This is the last turning piece of a welding robot, to which the torch is bolted. Distances are behind the tool face.

- Tool side: locating diameters 55 outside and 45 inside, six M4 threads 10 deep on a 62 circle, and a press-fit 4 mm dowel on the same circle, midway between two threads.
- A crossed roller bearing, 60 x 90 x 13, lies from 19 to 32. Its inner ring must be clamped.
- A lip seal for a Ø70 shaft lies from 4 to 12.
- A gear bears on the bearing's rear with a spigot that ends at 30.1. It has six M3 screws on a 52.5 circle, the first at 30°.
- A plastic cable guide, up to Ø44.1, reaches in from the rear.
- Load: 20 N·m of torque at peak, and 6 kg centred 150 ahead of the face.
- 400 a year.

Everything on this piece must run true to one axis: bearing seat, seal track and both locating diameters. I turn it from C45 hollow bar and grind all four in one holding. That alone leaves the seal track at about 200 HB, and the lip would wear a groove in it: it needs 45 HRC. So I have the track induction hardened to at least that, about 1 deep, before the M4 holes and the dowel's hole are drilled and the piece is ground.

It steps up from Ø60 in the bearing to Ø70 under the seal. That step, 19 behind the face, is the shoulder for the inner ring. The Ø60 part ends at 29.7, which is 0.4 short of the gear. The six M3 screws therefore clamp the ring between gear and shoulder, and don't just close metal on metal. A gap of 0.1 would be too small for that: by normal tolerance a ring of this bore may be 0.15 narrower than 13, and the gear would then meet the flange first and leave the ring loose. With 0.4, the narrowest ring still leaves a gap of 0.25.

In front, a 3 mm spigot gives the 55, and the bore gives the 45 and clears the cable guide. The ring is thin, so the threads come from opposite ends: M4 10 deep from the front, M3 about 9 from the rear, in 29.7 mm of length. They can't meet. The M4 threads keep 2 mm of wall to the seal track.

The model, in CadQuery:

```python
"""Tool flange. z runs forward from the wrist centre: the tool face is at z = 115, and the rear end at z = 85.3."""

import math
import cadquery as cq

FLANGE_X = 115  # wrist centre to the tool flange
PLAY = 0.04  # a pilot in its bore
PIN_FIT = 0.02  # a dowel's hole is reamed so much under size in the piece that keeps it, and so much over in the other
PITCH = {3: 0.5, 4: 0.7, 5: 0.8, 6: 1, 8: 1.25, 10: 1.5, 12: 1.75, 14: 2, 16: 2}  # ISO 261


def turned(profile):
    """A profile of (radius, level) points, revolved about the z axis."""
    return cq.Workplane("XZ").polyline(profile).close().revolve(360, (0, 0), (0, 1))


def tap(d, depth):
    """A threaded hole with its core drill's tip, cut down from z = 0."""
    r = d / 2
    core, drilled = r - PITCH[d] / 2, depth + 2 * PITCH[d]
    return turned([(0, 0), (r, 0), (r, -depth), (core, -depth), (core, -drilled), (0, -drilled - 0.36 * core)])


def ream(d, depth):
    """A reamed hole with its drill's tip, cut down from z = 0."""
    r = d / 2
    return turned([(0, 0), (r, 0), (r, -depth - 0.8), (r - 0.1, -depth - 0.8), (r - 0.1, -depth - 1.5), (0, -depth - 1.5 - 0.36 * r)])


FLANGE_REAR = 85.3  # 0.4 short of the gear, so that they clamp even the narrowest inner ring
J6_BEARING = (60, 90, 13)
J6_BEARING_X = 83

BEARING_END = J6_BEARING_X + J6_BEARING[2]
TOOL_FLANGE = [(23, FLANGE_REAR), (29.5, FLANGE_REAR), (30, FLANGE_REAR + 0.5), (30, BEARING_END), (35, BEARING_END), (35, FLANGE_X - 1.5), (34.4, FLANGE_X), (27.5 - PLAY / 4, FLANGE_X),
               (27.5 - PLAY / 4, FLANGE_X + 2.5), (27, FLANGE_X + 3), (23, FLANGE_X + 3), (22.5, FLANGE_X + 2.5), (22.5, FLANGE_REAR + 0.5)]  # locates on 55 outside or 45 inside; the seal's track on the 70 is induction hardened to 45 HRC or more

# M4 threads in the tool face
mount_thread = tap(4, 10).val()
mount_threads = (
    cq.Workplane("XY", origin=(0, 0, FLANGE_X))
    .polarArray(62 / 2, 0, 360, 6)
    .eachpoint(lambda loc: mount_thread.moved(loc), True)
)

# M3 threads in the rear end, for screws of 20 that come through the gear from z = 73
gear_depth = 20 - (FLANGE_REAR - 73) + 1.5 * PITCH[3] + 0.5
gear_thread = tap(3, gear_depth).rotate((0, 0, 0), (1, 0, 0), 180).val()
gear_threads = (
    cq.Workplane("XY", origin=(0, 0, FLANGE_REAR))
    .polarArray(52.5 / 2, 30, 360, 6)
    .eachpoint(lambda loc: gear_thread.moved(loc), True)
)

# seat of the dowel
dowel_angle = math.radians(30)
dowel_seat = ream(4 - PIN_FIT, 10 / 2).translate((31 * math.cos(dowel_angle), 31 * math.sin(dowel_angle), FLANGE_X))

result = turned(TOOL_FLANGE).cut(mount_threads).cut(gear_threads).cut(dowel_seat)
```
